A dispensing controller hangs by its right wall on the side of a robot, with screws that are driven from inside the case, so its cover must come off while the rest stays in place. Measured from the foot of the front, in the middle (x right, y back, z up), the case is 120 mm wide and 238 high with 6 mm top corners; its front frame ends at y 8 and its back at y 216, the right wall's outer face is at x 60 and its top edge at z 219.5, and the floor ends at x -58. M3 threads for the cover wait behind x -58.5 at y 16 and 208, z 40 and 207. It only keeps out dust and splashes in a workshop, and 300 are needed each year.

What is missing from the case is its top and its left side, and the cover is exactly that: one piece of 1.5 mm DC01 with two bends, cut by laser and folded. Both bends have a 6 mm outer radius, to run on from the front frame's corners.

On the right it turns down 18 mm and ends 0.5 mm above the right wall, in the same plane. With no overlap there, the cover lifts straight up, even with the robot close beside it. Its four M3 screws are all on the left side for the same reason. Once it is off, a long key reaches the mounting screws across the open case.

The cover is 207.7 mm long. It starts 0.3 mm behind the front frame, so the coat on the edge does not rub, and ends flush with the back.

CAD program (build123d, mm):

```python
"""Controller cover."""

from functools import cache
from build123d import *

SHEET = 1.5
CLEARANCE = {3: 3.4, 4: 4.5, 5: 5.5, 6: 6.6, 8: 9, 10: 11}
UP, DOWN, RIGHT, LEFT, BACK, FRONT = (0, 0, 1), (0, 0, -1), (1, 0, 0), (-1, 0, 0), (0, 1, 0), (0, -1, 0)


def grid(xs, ys):
    return [(x, y) for x in xs for y in ys]


CASE_HALF = 60
CASE_DEPTH = 216
CASE_HEIGHT = 238
CASE_R = 6
BEZEL_DEPTH = 8
CASE_SCREW_YS = (16, 208)
CASE_SCREW_ZS = (40, 207)


def facing(way, point=(0, 0, 0)):
    """A place whose z points the given way."""
    turn = {UP: (0, 0, 0), DOWN: (180, 0, 0), RIGHT: (0, 90, 0), LEFT: (0, -90, 0), BACK: (-90, 0, 0), FRONT: (90, 0, 0)}[way]
    return Pos(*point) * Rot(*turn)


def on(way, level, points):
    """Places on the face that looks the given way at that level; the points give the two other coordinates."""
    k = [abs(v) for v in way].index(1)
    return [facing(way, (*p[:k], level, *p[k:])) for p in points]


def drill(places, d, depth):
    with Locations(*places):
        Cylinder(d / 2, depth, align=(Align.CENTER, Align.CENTER, Align.MAX), mode=Mode.SUBTRACT)


def outline(points):
    """A sketch through corners (a, b), or (a, b, radius) where a corner is rounded."""
    with BuildSketch() as sketch:
        corners = [p[:2] for p in points]
        if sum(a[0] * b[1] - a[1] * b[0] for a, b in zip(corners, corners[1:] + corners[:1])) < 0:
            corners.reverse()
        Polygon(*corners, align=None)
        for a, b, radius in (p for p in points if len(p) == 3):
            fillet(sketch.vertices().sort_by_distance((a, b, 0))[0], radius)
    return sketch.sketch


def folded(points, t, radius=None):
    """The section of a bent sheet that lies to the left of the line through the points."""
    radius, path = radius or t, [Vector(*p) for p in points]
    ways = [(b - a).normalized() for a, b in zip(path, path[1:])]
    lefts = [Vector(-w.Y, w.X) for w in ways]
    near, far = [points[0]], [tuple(path[0] + lefts[0] * t)[:2]]
    for k in range(1, len(points) - 1):
        outer = ways[k - 1].cross(ways[k]).Z > 0
        corner = path[k] + (lefts[k - 1] + lefts[k]) * (t / (1 + lefts[k - 1].dot(lefts[k])))
        near.append((*points[k], radius + t * outer))
        far.append((corner.X, corner.Y, radius + t * (not outer)))
    return outline(near + [points[-1], tuple(path[-1] + lefts[-1] * t)[:2]] + far[::-1])


def along(axis, sketch, ends, mode=Mode.ADD):
    """Extrudes a sketch, drawn in the two other coordinates, between two levels on an axis."""
    plane = {"x": Plane.YZ.offset(min(ends)), "y": Plane.XZ.offset(-max(ends)), "z": Plane.XY.offset(min(ends))}[axis]
    extrude(sketch.moved(plane.location), abs(ends[1] - ends[0]), dir=plane.z_dir, mode=mode)


@cache
def make_controller_cover():
    with BuildPart() as cover:
        along("y", folded([(CASE_HALF, CASE_HEIGHT - 18), (CASE_HALF, CASE_HEIGHT), (-CASE_HALF, CASE_HEIGHT), (-CASE_HALF, 0)], SHEET, CASE_R - SHEET), (BEZEL_DEPTH + 0.3, CASE_DEPTH))
        drill(on(LEFT, -CASE_HALF, grid(CASE_SCREW_YS, CASE_SCREW_ZS)), CLEARANCE[3], SHEET)
    return cover.part


result = make_controller_cover()
```
